A six-axis robot arm needs a foot that joins its first joint to a steel pedestal, in paint mist, 1,000 a year. From the centre of the pedestal's top, the pedestal offers four M10 threads on a 140 mm circle at 45° to x, and two 6 mm pins standing 5 mm proud at x = ±79 mm, whose spacing varies by about 0.1 mm. The joint's flange, 116 mm across, sits on the same axis 70.2 mm up; it has an 86.9 mm spigot 3 mm long, keyholes for eight M5 bolts on a 100 mm circle (first at 22.5°) and a slot for a 3 mm dowel at 53 mm radius, 37.5°. A cable connector with an M20 × 1.5 thread and a 26 mm collar enters along y, 34 mm up, seating at y = 65 mm, and its cable turns up through the middle. The joint can put 157 N m on the foot, tilting or twisting.

The foot has to spread a 116 mm joint to a 140 mm bolt circle and leave room for a cable bend, so I make it a hollow cone, 170 mm across at the bottom. Gravity die cast A356 gives that shape at 1,000 a year, and only the interfaces are milled.

The roof is 17 mm thick, which takes 10.5 mm of M5 thread. Tilting loads the worst M5 with 2 × 157 / (8 × 0.05) = 785 N, and the worst M10 with 2 × 157 / (4 × 0.07) = 1.1 kN. The M10 screws stand on 13 mm pads in scallops, open from above for the key, with milled spots for their washers.

One pin locates in a reamed hole. The other enters a slot of 6 × 7.5 mm, which only stops rotation, so the spacing error cannot jam the foot. An inside boss carries the connector's thread, behind a 28 mm counterbore that sinks its collar.

The part in CadQuery (millimetres):

```python
"""Base."""

import math
import cadquery as cq

SHOULDER_HEIGHT = 145.2
LEAD_IN = 0.5
PITCH = {2: 0.4, 3: 0.5, 4: 0.7, 5: 0.8, 6: 1, 8: 1.25, 10: 1.5}
CLEARANCE = {2: 2.4, 3: 3.4, 4: 4.5, 5: 5.5, 6: 6.6, 10: 11}
DRILL_POINT = 140
DOWEL_D, DOWEL_L, DOWEL_PROUD, DOWEL_DRILLED = 3, 10, 2.5, 9

# the large drive, which stands on the base
COUNT, RING_SCREW = 8, (5, 16)
R, BRANCH_Z = 58, 75
RING_PCR, RING_SEAT, HUB_R = 50, 7, 42.5
SEAM_DOWEL = (RING_PCR + 3, 37.5)
SPIGOT_STEP = 1
SPIGOT_H = 3

BASE_H, BASE_R, BASE_RIM, BASE_WALL = SHOULDER_HEIGHT - BRANCH_Z, 85, 8, 6
BASE_BOLT_R, BASE_PAD, SCALLOP_R, BASE_PIN_R, BASE_ROOF = 70, 13, 12, 79, 17
INLET_Z = 34
INLET_FACE = 65
SPOT_R = 10.3
BASE_PIN_D, BASE_SLOT_L, BASE_SLOT_DEPTH = 6, 7.5, 6        # one dowel locates the base in a reamed hole, the other only clocks it in a slot


def polar(r, angle, z=0):
    return (r * math.cos(math.radians(angle)), r * math.sin(math.radians(angle)), z)


def spread(count, first=0):
    return [first + 360 * k / count for k in range(count)]


def spun(profile):
    return cq.Workplane("XZ").polyline(profile).close().revolve(360, (0, 0, 0), (0, 1, 0))


def drilled(at, way, *steps):
    """A cutter that starts at at; each step is a radius and the depth it reaches, and the last one ends in the drill's point."""
    profile, z = [(0, 0)], 0
    for r, to in steps:
        profile, z = profile + [(r, z), (r, to)], to
    tip = z + steps[-1][0] / math.tan(math.radians(DRILL_POINT / 2))
    cutter = spun(profile + [(0, tip)]).val()
    return cutter.moved(cq.Plane(at, normal=way).location)


def tapped(at, way, m, length, pitch=None, cbore=()):
    pitch = pitch or PITCH[m]
    return drilled(at, way, *cbore, (m / 2, length), ((m - pitch) / 2, length + 2.2 * pitch))


def reamed(at, way, d, depth, ream):
    return drilled(at, way, (d / 2, ream), (d / 2 - 0.1, depth))


UP, DOWN = (0, 0, 1), (0, 0, -1)
BASE_BOLTS = spread(4, 45)


def seat_holes():
    """In the face that the drive's seam ring is bolted to."""
    m, length = RING_SCREW
    return [tapped(polar(RING_PCR, a, BASE_H), DOWN, m, length - RING_SEAT + 1.5) for a in spread(COUNT, 180 / COUNT)] + [
        reamed(polar(*SEAM_DOWEL, BASE_H), DOWN, DOWEL_D, DOWEL_DRILLED, DOWEL_L - DOWEL_PROUD)]


def seat_recess():
    r = HUB_R + SPIGOT_STEP
    return spun([(0, -SPIGOT_H - 0.5), (r, -SPIGOT_H - 0.5), (r, -LEAD_IN), (r + LEAD_IN, 0), (0, 0)]).translate((0, 0, BASE_H))


def scallops(grow, floor):
    width = 2 * (SCALLOP_R - 1.5 + grow)
    return (
        cq.Workplane("XY", origin=(0, 0, floor))
        .polarArray(BASE_BOLT_R + 15, 45, 360, 4)
        .slot2D(30 + width, width)
        .extrude(BASE_H, taper=-1.5)
    )


def base_skin():
    cone = [(0, 0), (BASE_R, 0), (BASE_R - 0.05 * BASE_RIM, BASE_RIM), (R - 0.4, BASE_H - 3), (R - 0.55, BASE_H), (0, BASE_H)]
    return spun(cone).cut(scallops(0, BASE_PAD + 1.1))


def base_room():
    roof = BASE_H - BASE_ROOF
    inlet_boss = (
        cq.Workplane("XY", origin=(0, INLET_FACE + 13, -6))
        .placeSketch(cq.Sketch().rect(36, 40).vertices().fillet(4))
        .extrude(BASE_H, taper=-1.5)
    )
    return (
        spun([(0, -5), (BASE_PIN_R - 5.5, -5), (BASE_PIN_R - 6.5, BASE_PAD + 4), (R, roof), (HUB_R - 1, roof), (HUB_R - 2, BASE_H + 5), (0, BASE_H + 5)])
        .cut(scallops(BASE_WALL - 1, -6))
        .cut(inlet_boss)
    )


def base_holes():
    sunk = BASE_R - INLET_FACE
    return (seat_holes() + [drilled(polar(BASE_BOLT_R, a), UP, (CLEARANCE[10] / 2, BASE_PAD + 1)) for a in BASE_BOLTS]
            + [reamed((BASE_PIN_R, 0, 0), UP, BASE_PIN_D, 10, 8)]
            + [tapped((0, BASE_R, INLET_Z), (0, -1, 0), 20, sunk + 13, 1.5, cbore=[(28 / 2, sunk)])])


base = base_skin().cut(base_room()).cut(seat_recess())

# spot faces for the washers
base = base.cut(
    cq.Workplane("XY", origin=(0, 0, BASE_PAD))
    .polarArray(BASE_BOLT_R, 45, 360, 4)
    .circle(SPOT_R)
    .extrude(2)
)

base = base.cut(
    cq.Workplane("XY")
    .center(-BASE_PIN_R, 0)
    .slot2D(BASE_SLOT_L, BASE_PIN_D)
    .extrude(BASE_SLOT_DEPTH)
)

for cutter in base_holes():
    base = base.cut(cq.Workplane(obj=cutter))

result = base
```
